A toothed belt runs along one side of a welding robot's forearm and needs a cover that stands spatter and knocks close to the arc. From the front pulley's centre, on the forearm's flat side face, the casting's edge is a 56 mm radius round that pulley, joined to a body with corners near (0, 42), (-222, 103), (-422, 110), (-422, 18), (-257, 16) and (0, -49) mm. These are rounded by 260, 34, 18 and 60 mm at the middle four, and 14 mm fillets lead from the body into the 56 mm radius. The rim is 9 mm wide, carries a 0.8 mm gasket and can be tapped. The rear pulley is at (-275, 73), and its hub stands 13 mm out from the face. Fitters remove the cover to change the belt. We need 400 a year.

Hot spatter would mark a plastic cover, and the curved, tapering shape is awkward in sheet. A sand casting in A356 gives it in one piece, and 400 a year justify the pattern.

The cover stands 22 mm high with a 4 mm crown. Its hollow is 18 mm deep and lies on a 0.8 mm gasket, so the rear pulley's hub has nearly 6 mm of air, enough for the roughness of a cast inside.

The edge follows the forearm's outline. Above a 4 mm flange the walls lean in by 10 mm over the height, and by 22 mm at the rear end. That is 28° or more, which draws easily from the sand and sheds knocks. The crown's edge has a 3 mm radius. Only the flange needs facing.

Six M4 screws stand on the narrow rim. Their 8 mm counterbores are cut down through the sloping wall to the flange, so the heads lie below the crown and a straight key reaches them. Paint finishes it, but the screws' seats are masked, so that the heads bond the cover to the forearm past the gasket.

The model, in CadQuery:

```python
"""J5 belt cover.

x points forward, y out of the forearm's side and z up. The front pulley's centre, on the side face, is at (685, 76, 0).
"""

import math
import cadquery as cq

FOREARM = 685
CLEARANCE = 4.5
HEAD = 7  # ISO 4762

FORE_SIDE = 76
DISC_R = 56
RIM_W = 9
COVER_FLANGE = 80
COVER_CROWN = 98
COVER_WALL = 4
HUMP = [(FOREARM, 42), (463, 103, 260), (263, 110, 34), (263, 18, 18), (428, 16, 60), (FOREARM, -49)]
COVER_BOLTS = [(719, 38.5), (FOREARM, -51.5), (531, 79.5), (510, 0), (300, 104), (273.5, 24.5)]


def hump(rear=0):
    """The outline of the forearm's side, which its cover follows: past the rear pulley and round the front one. Its rear end can be moved forward."""
    corners = [(x + rear * (x < 300), *rest) for x, *rest in HUMP]
    points = [c[:2] for c in corners]
    face = cq.Sketch().polygon(points + points[:1])
    for u, v, r in (c for c in corners if len(c) == 3):
        face = face.vertices(cq.selectors.NearestToPointSelector((u, v, 0))).fillet(r).reset()
    face = (
        face.push([(FOREARM, 0)])
        .circle(DISC_R)
        .reset()
        .clean()
        .vertices(cq.selectors.BoxSelector((FOREARM - DISC_R, -DISC_R, -1), (FOREARM - 1, DISC_R, 1)))
        .fillet(14)
        .reset()
    )
    return face.faces().val().outerWire()


def section(y, rear=0, by=0):
    """The hump's outline at y, inset by the given amount."""
    wire = hump(rear)
    if by:
        wire = wire.offset2D(-by, "intersection")[0]
    return wire.moved(cq.Location(cq.Vector(0, y, 0), cq.Vector(1, 0, 0), 90))


cover_hollow = cq.Solid.makeLoft(
    [section(FORE_SIDE, 0, RIM_W), section(COVER_CROWN - COVER_WALL, 11, 15)], True
)
crown = cq.Solid.makeLoft(
    [section(COVER_FLANGE - 0.5, 0, 2), section(COVER_CROWN, 12, 12)], True
)
flange = cq.Solid.makeLoft(
    [section(FORE_SIDE), section(COVER_FLANGE, 0, (COVER_FLANGE - FORE_SIDE) * math.tan(math.radians(3)))], True
)

cover = (
    cq.Workplane(obj=crown)
    .clean()
    .faces(">Y")
    .edges()
    .fillet(3)
    .union(cq.Workplane(obj=flange))
    .cut(cq.Workplane(obj=cover_hollow))
)

passed = (
    cq.Workplane("XZ", origin=(0, COVER_FLANGE, 0))
    .pushPoints(COVER_BOLTS)
    .circle(CLEARANCE / 2)
    .extrude(COVER_FLANGE - FORE_SIDE)
)
sunk = (
    cq.Workplane("XZ", origin=(0, COVER_FLANGE, 0))
    .pushPoints(COVER_BOLTS)
    .circle((HEAD + 1) / 2)
    .extrude(COVER_FLANGE - COVER_CROWN)
)

result = cover.cut(passed).cut(sunk)
```
